Two of a mini quadcopter's four rotors turn clockwise, seen from above; this is their propeller. Heights are from the motor's top face, in mm.

- Shaft: 0.8 across, plain, standing up to height 5.
- A fixed tube round the shaft, 4.5 inside and 5.9 outside, ends at height 4.8. The blades must clear it.
- The nearest rotor axes are 46 away and carry propellers of the same size.
- Lift: 7.2 g each in hover, and at least 1.5 times that at full throttle, about 39,000 rpm. A full battery gives up to 43,500 rpm.
- The motor gives 0.4 mN m continuously and 0.8 at peak.
- Blades will hit walls and furniture. The owner changes a broken one by hand, without tools.
- 200,000 are needed a year.

At 38 mm across, neighbouring propellers stay 8 mm apart. I estimate 12.7 g at 40,000 rpm for 0.47 mN m, still to be tested. Hover then needs 0.47 × 7.2 ÷ 12.7 = 0.27 mN m, within the motor's continuous rating; full throttle relies on its peak.

Polypropylene bends in a knock where a stiffer plastic would snap. The two blades twist from about 30° at the root to 10° at the tip and are widest, 6.3 mm, at 11.5 mm radius. They are up to 0.85 mm thick so that a simple two-plate mould fills them.

The hub is 3.3 mm across and reaches down into the tube with 0.6 mm all round, which lets it grip about 4 mm of the shaft. Its bore has three flats on a 0.75 mm circle. They crush slightly on the 0.8 mm shaft, and the corners take the displaced plastic. The hold is firm, yet a hand can pull it off.

The part in CadQuery (millimetres):

```python
"""Propeller CW. z = 0 is the hub's lower end, 0.5 above the motor's top face; MOTOR_TOP and HUB_LOW are heights above the floor that the quadcopter stands on."""

import math
import cadquery as cq

MOTOR_TOP = 27.5
SHAFT_OUT = 5
PROP_D, CHORD, ROOT_CHORD, WIDEST, BLADE_Z = 38, 6.3, 3.2, 11.5, 6.7
BLADE_T, LEADING_R, TRAILING_R = 0.85, 0.3, 0.18  # thick enough for the mould to fill
HUB_D, HUB_H, HUB_LOW, HUB_BORE = 3.3, 9.4, 28, 0.75


def pitch_angle(r):
    return 9 + 21 * math.exp(-(r - 1) / 6.5)


def chord(r):
    if r < WIDEST:
        return CHORD - (CHORD - ROOT_CHORD) * ((WIDEST - r) / WIDEST) ** 1.7
    return CHORD * math.sqrt(1 - ((r - WIDEST) / (PROP_D / 2 + 0.05 - WIDEST)) ** 2)


BLADE_STATIONS = [0.9 + (WIDEST - 0.9) * k / 8 for k in range(8)] + [WIDEST + (PROP_D / 2 - WIDEST) * math.sin(math.radians(80) * k / 8) / math.sin(math.radians(80)) for k in range(9)]


def aerofoil(plane, length, sense):
    """A flat face and an arched back between a round leading edge and a finer trailing one"""
    size = min(1, 0.6 + length / 7)
    nose, tail, crest = LEADING_R * size, TRAILING_R * size, (BLADE_T - (LEADING_R + TRAILING_R) / 2) * size
    front, rear = sense * (length / 2 - nose), -sense * (length / 2 - tail)
    return (
        cq.Workplane(plane)
        .moveTo(front, -nose)
        .threePointArc((sense * length / 2, 0), (front, nose))
        .threePointArc((0, crest), (rear, tail))
        .threePointArc((-sense * length / 2, 0), (rear, -tail))
        .close()
        .val()
    )


def propeller(sense):
    """Two twisted blades on a domed hub; sense 1 lifts when it turns anticlockwise: 12.7 g at 40,000 rpm, for 0.47 mN m."""
    sections = []
    for r in BLADE_STATIONS:
        pitch = math.radians(sense * pitch_angle(r))
        plane = cq.Plane(origin=(r, 0, BLADE_Z), xDir=(0, math.cos(pitch), math.sin(pitch)), normal=(1, 0, 0))
        sections.append(aerofoil(plane, chord(r), sense))
    blade = cq.Workplane(obj=cq.Solid.makeLoft(sections))

    seat = MOTOR_TOP + SHAFT_OUT - HUB_LOW
    hub = (
        cq.Workplane("XZ")
        .moveTo(0, 0)
        .lineTo(HUB_D / 2 - 0.15, 0)
        .lineTo(HUB_D / 2, BLADE_Z - 1.2)
        .lineTo(HUB_D / 2, BLADE_Z + 1.2)
        .tangentArcPoint((0.8, HUB_H), relative=False)
        .lineTo(0, HUB_H)
        .close()
        .revolve(360, (0, 0), (0, 1))
    )
    # three flats crush on the 0.8 shaft, and the corners take what they shed
    corners = [(HUB_BORE * math.cos(math.radians(a)), HUB_BORE * math.sin(math.radians(a))) for a in (30, 150, 270)]
    bore = (
        cq.Workplane("XY")
        .polyline(corners)
        .close()
        .extrude(seat)
        .intersect(cq.Workplane("XY").circle(HUB_BORE / 2 + 0.13).extrude(seat))
    )
    lead_in = cq.Workplane(obj=cq.Solid.makeCone(HUB_BORE / 2 + 0.3, HUB_BORE / 2 - 0.05, 0.45))
    recess = cq.Workplane("XY", origin=(0, 0, HUB_H)).circle(0.55).extrude(-3)
    return (
        hub.union(blade)
        .union(blade.rotate((0, 0, 0), (0, 0, 1), 180))
        .cut(bore)
        .cut(lead_in)
        .cut(recess)
    )


result = propeller(-1)
```
